Teachers change the battery of a classroom quadcopter between flights. This part closes the battery's bay at the tail, keeps the battery in during a crash and comes off with two fingers.

Take the tail face as the plane and the point midway between its two slots as origin. The battery, 28 wide and 9 high, stands 6 mm out of the tail. A foam pad, 3 mm thick and squeezed by 0.8, fills the space behind it. Two 2 mm leads leave the battery's end side by side, 9.5 mm to the right of centre, seen from behind the tail, and 1.7 mm below it, and turn up to a plug. That plug's body begins 6.6 mm above centre.

The tail wall is 1.4 mm thick there. It has two slots, each from 16.05 to 18.1 mm off centre and 6.3 mm high. The 25 g battery pushes with about 7 N in a crash. Yearly need: 3,000.

Tool-free removal and a light load suit latches moulded in one piece with the cap. PC-ABS stands the repeated bending.

The cap is a 36 × 12.7 mm box with 1.1 mm walls. It is 8.25 mm deep inside: 6.05 for the battery plus 2.2 for the squeezed pad. Its top stays 0.3 mm under the plug.

Both latches are strips of the side walls, 6 mm wide and freed by slits 6.5 mm deep. They reach through the tail's slots and hook behind the wall with 0.6 mm barbs. Flexing 0.6 mm over about 8 mm strains the root by 1.5 × 1.1 × 0.6/8² = 1.5%. The slots' inner edges stop a latch after 0.85 mm, so a hard pinch cannot snap it.

A 5 mm notch, open at the top, lets the cap slip over leads that are already in place. The core's steel forms slits and notch without slides.

CAD program (build123d, mm):

```python
"""Battery cap."""

import functools
from build123d import *

DRAFT, RIB_DRAFT, SHUT_OFF = 1, 0.6, 3
POWER_X = -9.5
CELL_L = 50
CELL_Y = -16.2
CAP_W = 36
CAP_H = 12.7
CAP_WALL = 1.1
CAP_R = 2
CAP_Y = 27.75
CAP_NOTCH_W = 5
CAP_NOTCH_DROP = 3
LATCH_W = 6
LATCH_SLOT = 1.2
LATCH_ROOT = 6.5
LATCH_REACH = 1.55
LATCH_TIP = 3.8
LATCH_BARB = 0.6
PAD_T = 3
PAD_SQUEEZE = 0.8
CAP_DEPTH = CELL_Y + CELL_L + PAD_T - PAD_SQUEEZE - CAP_Y


def both_sides(points):
    return [(side * x, y) for x, y in points for side in (1, -1)]


def profile(points, plane=Plane.XZ):
    """A closed outline, ready to revolve or extrude."""
    with BuildSketch(plane) as outline:
        with BuildLine():
            Polyline(*points, close=True)
        make_face()
    return outline.sketch


def drafted(plan, height, angle):
    """A plan raised (or sunk) by a height, its sides leaning in."""
    with BuildPart() as prism:
        extrude(plan, amount=height, dir=(0, 0, 1))
        draft([face for face in prism.faces() if abs(face.normal_at().Z) < 0.5], Plane(plan.face().center(), z_dir=(0, 0, height)), angle)
    return prism.part


def block(width, length, z0, z1, radius=0, angle=DRAFT):
    """A drafted rib or pocket: width x length at z0, narrowing toward z1."""
    with BuildSketch(Plane.XY.offset(z0)) as plan:
        RectangleRounded(width, length, radius) if radius else Rectangle(width, length)
    return drafted(plan.sketch, z1 - z0, angle)


def cap_body(inset=0):
    """The cap as a solid, its rim on z = 0 and its roof toward -y; with an inset, the room inside it."""
    with BuildPart() as body:
        add(block(CAP_W - 2 * inset, CAP_H - 2 * inset, 0, CAP_DEPTH + CAP_WALL - inset, CAP_R + 0.4 - inset, SHUT_OFF))
        fillet(body.faces().sort_by(Axis.Z)[-1].edges(), CAP_R - 0.5 - inset)
    return body.part


def cap_openings():
    """The slits that free the two latches, and the notch for the battery's leads."""
    with BuildPart() as openings:
        with Locations(*both_sides([(CAP_W / 2, way * (LATCH_W + LATCH_SLOT) / 2) for way in (1, -1)])):
            add(block(4 * CAP_WALL, LATCH_SLOT, 0, LATCH_ROOT, angle=RIB_DRAFT))
        with Locations((POWER_X, CAP_NOTCH_DROP - CAP_H)):
            add(block(CAP_NOTCH_W, 2 * CAP_H, 0, CAP_DEPTH + 2 * CAP_WALL, 1.5))
    return openings.part


@functools.cache
def make_battery_cap():
    # covers the battery's end; its sides are two latches, pinched to let go, and the battery then stands out to be gripped
    outer, inner = CAP_W / 2, CAP_W / 2 - CAP_WALL
    tongue = [(inner, 0), (outer, 0), (outer, -LATCH_REACH), (outer + LATCH_BARB, -LATCH_REACH), (outer + LATCH_BARB - 0.02, -LATCH_REACH - 0.3),
              (outer - 0.3, -LATCH_TIP), (inner + 0.1, -LATCH_TIP)]
    with BuildPart() as cap:
        add(cap_body())
        add(cap_body(CAP_WALL), mode=Mode.SUBTRACT)
        add(cap_openings(), mode=Mode.SUBTRACT)
        with BuildPart():
            latch = extrude(profile(tongue), amount=LATCH_W, both=True)
            mirror(latch, about=Plane.YZ)
            add(block(2 * CAP_W, LATCH_W, 0, -LATCH_TIP), mode=Mode.INTERSECT)
    return cap.part


result = make_battery_cap()
```
